- Closes the top of a front wheel fork and carries the electric cylinder that locks the wheel.
- Datum: the cylinder's rod axis, on the plate's upper face; y runs forward.
- The fork's side plates stand 61 mm apart. Their top edges run from y = −85 to 90, level with this part's upper face.
- Three cross webs, 6 mm thick, meet the underside at y = −85 to −79, −27 to −21 and 84 to 90.
- The 18 mm rod passes down through the part, with 10 mm of travel.
- The cylinder's foot is 14 mm thick and takes four M5 x 20 screws at x = ±16, y = −14 and 26. No nut can be reached from below.
- The rod can push down with 750 N, and the foot pulls up as hard.
- 600 a year, for use on building sites.

With no room for nuts, the plate itself must hold the threads. It is laser-cut from 6 mm S235, 61 x 175 mm, welded between the side plates and tapped M5 afterwards, so weld heat and spatter cannot spoil the threads. A 20 mm screw through a 14 mm foot uses the full 6 mm.

The thickness also has to carry the cylinder's reaction across the fork. Treated as a simple beam, 750 N x 61 mm / 4 = 11.4 N m. Even if only the 40 mm between the screw rows works, less the rod's hole, the section is 20 x 6² / 6 = 120 mm³, and the stress 95 MPa against a yield of 235.

The rod's hole is 20 mm, 1 mm clear all round. The rod is guided in its cylinder and should not rub on a welded plate.

The part in CadQuery (millimetres):

```python
"""Leg top. Origin on the wheel lock's rod, on the plate's underside; the brief's datum, the upper face, is at z = 6."""

import cadquery as cq

LEG_Y = 505
LEG_LENGTH = 175
LEG_T = 6
WHEEL_HUB = 60
WHEEL_GAP = WHEEL_HUB + 1  # inside a fork: room for paint and weld shrinkage, which the axle bolt takes up
LOCK_Y = 590
LOCK_ROD = 18
LOCK_HOLES = [(x, y) for x in (-16, 16) for y in (-14, 26)]

top = (
    cq.Workplane("XY")
    .box(WHEEL_GAP, LEG_LENGTH, LEG_T, centered=(True, False, False))
    .translate((0, LEG_Y - LOCK_Y, 0))
)
top = top.cut(cq.Workplane("XY").circle((LOCK_ROD + 2) / 2).extrude(LEG_T))
top = top.cut(cq.Workplane("XY").pushPoints(LOCK_HOLES).circle(5 / 2).extrude(LEG_T))

result = top
```
